- Three of these hold one side of an electrical cabinet on the back of a steel column. 90 a year.
- Datum: the column's centre line and its flat back face; left and right are as seen from the column's front. The column is 300 mm wide, flat to 130 mm either side, and can be welded.
- The cabinet's back stands 6 mm off the column. A steel sheet already fills that gap from 100 mm left of the centre line outward, and holds the cabinet's left side.
- On the right the cabinet has two 9 mm holes, 335 mm from the centre line, level with the top and the bottom piece, which lie 434 mm apart. The middle piece only backs the cabinet.
- The nuts must be reached from behind.
- Load: a 30 kg cabinet, its weight about 100 mm behind the column, shared with the left side.

The 6 mm gap sets the thickness, so 30 x 6 flat bar in S235 is sawn to 490 mm, drilled once and welded to the column. No forming is needed.

The bar starts where the sheet ends, lies on the column for 230 mm of flat, and runs on past its edge. The 9 mm hole, 435 mm from the bar's start, comes 185 mm beyond the column's side, where a spanner reaches the nut.

Each right-hand bolt carries about a quarter of the weight, 75 N. Standing on edge the bar has a section modulus of 900 mm³, so 75 x 205 / 900 = 17 N/mm². The weight, hung 100 mm out, also pulls the top bar backward with about 34 N, which adds 34 x 205 / 180 = 39 N/mm². All three bars are drilled alike, although the middle hole stays empty: one drawing and one saw stop then serve all ninety.

The model, in CadQuery:

```python
"""Cabinet bar. x runs right from the bar's start, 100 mm left of the column's centre line; y runs from the column's back face toward the cabinet; z runs up from the bar's mid-height."""

import cadquery as cq

CLEAR = {4: 4.5, 5: 5.5, 6: 6.6, 8: 9, 10: 11, 12: 13.5, 16: 17.5}
TRAY_T = 6
BAR_X, BAR_Z = (-100, 390), (1421, 1638, 1855)
CABINET_X = 85
CABINET_Z = 1660
CABINET_BOLTS = [(-250, -235), (-250, 230), (250, BAR_Z[0] - CABINET_Z), (250, BAR_Z[2] - CABINET_Z)]

bar = (
    cq.Workplane("XY")
    .box(BAR_X[1] - BAR_X[0], TRAY_T, 30, centered=(False, False, True))
    .faces("<Y")
    .workplane(origin=(CABINET_X + CABINET_BOLTS[2][0] - BAR_X[0], 0, 0))
    .hole(CLEAR[8])
)

result = bar
```
